- A slide loader's lift belt is tightened by drawing a plate up the front of its column. This part keeps that plate's lower end in line.
- Datum: centreline of the column's front face, at the lower end of the plate. z up, y forward.
- Column: 40 wide, with a central slot 8.2 wide that takes M5 slot nuts.
- Plate: 8 thick. Its lower end has a slip hole for a 3 mm pin at y 4, 6.5 deep. It moves up by a millimetre or two during tensioning.
- A belt clamp on the arm passes in front; its nearest face is at y 9.5.
- Load: belt tension goes to the column's cap, not here. Allow 20 N sideways while tightening.
- Dry and indoors; 25 a year.

All this part does is hold a pin, so it is a small plate fixed in the column's own slot. It can be set at the right height with the tensioner in place.

I mill it from 6061, 31 x 54 x 8 mm. At 8 mm it leaves 1.5 mm to the passing belt clamp, and puts 2.5 mm of metal on each side of the 3 mm pin. One countersunk M5 screw into a slot nut holds it, 39 mm below its top edge.

The pin is tight in the guide's top edge and slips in the moving plate. With the guide 2 mm below the plate, a 10 mm pin has 4 mm in the guide and 4 mm in the plate. After a take-up of 2 mm it still engages by 2 mm. The pin hole is drilled from the end, in its own set-up.

CAD program (CadQuery, mm):

```python
"""Tension guide. The origin is on the column's front face at the screw, 41 below the brief's datum, and y points to the rear."""

import cadquery as cq

CLEAR = {2: 2.4, 2.5: 2.9, 3: 3.4, 4: 4.5, 5: 5.5, 6: 6.6, 8: 9}
SUNK_HEAD = 2.24
DOWEL_D = 3
TIGHT = 0.02
TENSION_T = 8
GUIDE_W = 31
GUIDE_Z = (-15, 39)

# Pins are tight in one piece and slip into the other.
dowel_d = DOWEL_D - TIGHT

low, high = GUIDE_Z
result = (
    cq.Workplane("XY", origin=(0, -TENSION_T / 2, low))
    .box(GUIDE_W, TENSION_T, high - low, centered=(True, True, False))
    .edges("|Y and <Z")
    .fillet(3)
    .faces("<Y")
    .workplane(origin=(0, 0, 0))
    .cskHole(CLEAR[5], SUNK_HEAD * 5, 90)
    .faces(">Z")
    .workplane(origin=(0, -TENSION_T / 2, 0))
    .cskHole(dowel_d, dowel_d + 2 * 0.3, 90, depth=5.5)
)
```
